Design the bone between the base and middle joints of a soft robot finger. Air drives on its back curl the finger. The datum is the middle of the base drive's axis, X toward the tip, Z out of the back.
- Hinges are webbing straps, 9 mm wide and 0.5 mm thick, that reach 6.95 mm into each bone. They lie at X 0, Z -10.2 (0 to 90°) and X 33.5, Z -9.3 (0 to 80°). The bones form the stops.
- The base drive, 14.6 mm across, ends at X 15. The next, 13.6 mm across, begins at X 24.5. Both lie on Z 0 and have stems 2.9 mm across and 1.8 mm long.
- Only the second drive takes air here, from a 1.5 mm tube along the -Y side.
- A rubber return band, 2 mm wide inside, hooks on above each drive's end.
- Sleeve room: 12 mm wide, Z -13 to +6.
- Load: 8.5 N backward at the fingertip, 74 mm beyond the first hinge.

Six a year.

Everything lies in one side view, so I mill the link from 9 mm wide phenolic laminate. An upright wall from X 15 to 24.5 takes the thrust of both drives. The bone under them stays 0.3 mm clear of their folds.

Each strap is bonded in a 0.6 mm slit. Above it a flat nose butts on the neighbour when the finger is straight. Below it the lips are bevelled at 45 and 40°, half of each joint's range, so they meet at its end. At the first slit's end the fingertip load brings 8.5 x 67 = 570 N mm, which bends the 4.4 mm high bone with 20 MPa.

One 3 mm hole runs through the wall and seats both stems. The base drive's plug shuts its rear, and a slanting 1.6 mm hole brings the feed tube in between the stems. Two mushroom-shaped horns, 2.7 mm high, hold the bands. The wall's top edges are chamfered 1.5 mm under the sleeve.

The part in FreeCAD (millimetres):

```python
"""Short first link."""

import math
import FreeCAD as App
import Part
from FreeCAD import Vector

SLIP = 0.1  # play of a seat that is pushed or cemented in
FEED_D = 1.5
BONE_W, STOP_GAP = 9, 0.05
STRAP_T, STRAP_DEPTH, STRAP_FREE, STRAP_LIP, NOSE_FILLET = 0.5, 7, 0.7, 1.8, 1.05  # a hinge strap's depth in each link, and how much of that is free
WALL_TOP = 3
WALL_CHAMFER = 1.5
WALL_FILLET = 1.6
HORN_W, HORN_NECK, HORN_HEAD, HORN_R, HORN_H, HORN_INSET = 2, 1.6, 3, 1.05, 2.7, 2
STEM_D = 3
BASE = {"length": 30, "arm": 10.2, "eye": 2.6, "limit": 90}
OUTER = {"length": 18, "arm": 9.3, "eye": 2.2, "limit": 80}
SHORT_FIRST = 33.5
X = Vector(1, 0, 0)
Y = Vector(0, 1, 0)


def rounded_outline(outline, y):
    """A face across Y from its corners, each with its radius."""
    points = [Vector(x, y, z) for x, z, r in outline]
    corners = []
    for i, p in enumerate(points):
        r = outline[i][2]
        if not r:
            corners.append((p, p, p))
            continue
        back = (points[i - 1] - p).normalize()
        ahead = (points[(i + 1) % len(points)] - p).normalize()
        half = back.getAngle(ahead) / 2
        inward = (back + ahead).normalize()
        reach = r / math.tan(half)
        corners.append((p + back * reach, p + inward * (r / math.sin(half) - r), p + ahead * reach))
    edges = []
    for i, (start, middle, end) in enumerate(corners):
        edges.append(Part.LineSegment(corners[i - 1][2], start).toShape())
        if outline[i][2]:
            edges.append(Part.Arc(start, middle, end).toShape())
    return Part.Face(Part.Wire(edges))


def horn(x):
    """The mushroom on a wall's top, over which a return band is hooked."""
    head = Part.makeBox(HORN_HEAD, HORN_W, HORN_H, Vector(x - HORN_HEAD / 2, -HORN_W / 2, WALL_TOP))
    necks = [Part.makeCylinder(HORN_R, HORN_W + 2, Vector(x + s * (HORN_NECK / 2 + HORN_R), -HORN_W / 2 - 1, WALL_TOP + HORN_R), Y)
             for s in (-1, 1)]
    return head.cut(necks)


def belly(f):
    """The underside of the bones at a knuckle."""
    return -f["arm"] - STRAP_LIP


def nose(f):
    """A bone's end at a strap, from its lip upward: distance from the hinge, z and corner radius."""
    bevel, play = math.tan(math.radians(f["limit"] / 2)), STOP_GAP / 2
    arm, eye = f["arm"], f["eye"]
    return [(play + STRAP_LIP * bevel, belly(f), 0), (play + STRAP_FREE, -arm - STRAP_FREE / bevel, 0), (play + STRAP_FREE, STRAP_T - arm, NOSE_FILLET),
            (play, STRAP_T + STRAP_FREE - arm, 0), (play, eye - arm, 0)]


def front_end(f, hinge):
    face, top = hinge - f["length"] / 2, f["eye"] - f["arm"]
    return [(hinge - x, z, r) for x, z, r in nose(f)] + [(face, top, WALL_FILLET), (face, WALL_TOP, 0)]


def rear_end(f):
    face, top = f["length"] / 2, f["eye"] - f["arm"]
    return [(face, WALL_TOP, 0), (face, top, WALL_FILLET)] + nose(f)[::-1]


def feed_hole(entry, chamber):
    """A feed tube's way from a wall's rear edge to the room behind a drive's barb."""
    way = chamber - entry
    along = Vector(way).normalize()
    return Part.makeCylinder((FEED_D + SLIP) / 2, way.Length + FEED_D, entry - along * FEED_D, along)


def strap_slit(f, hinge):
    thickness = STRAP_T + SLIP
    return Part.makeBox(2 * STRAP_DEPTH, BONE_W, thickness, Vector(hinge - STRAP_DEPTH, -BONE_W / 2, -f["arm"] - thickness / 2))


rear, front = BASE["length"] / 2, SHORT_FIRST - OUTER["length"] / 2
taper = [(rear, belly(BASE), 0), (front, belly(OUTER), 4)]
outline = front_end(OUTER, SHORT_FIRST) + rear_end(BASE) + taper

part = rounded_outline(outline, -BONE_W / 2).extrude(Vector(0, BONE_W, 0))
top_edges = [e for e in part.Edges if e.BoundBox.ZMin > WALL_TOP - 0.01 and e.BoundBox.YLength < 0.01]
part = part.makeChamfer(WALL_CHAMFER, top_edges)
part = part.multiFuse([horn(rear + HORN_INSET), horn(front - HORN_INSET)]).removeSplitter()

# One hole runs through the wall, from drive to drive.
# The base drive's plug shuts the rear of the hole, and the feed tube enters just before it.
socket = Part.makeCylinder(STEM_D / 2, front - rear, Vector(rear, 0, 0), X)
feed = feed_hole(Vector(rear, -BONE_W / 2, -4.8), Vector(rear + 5.6, -0.2, -0.3))

for tool in (strap_slit(BASE, 0), strap_slit(OUTER, SHORT_FIRST), socket, feed):
    part = part.cut(tool)

result = part.removeSplitter()
Part.show(result)
```
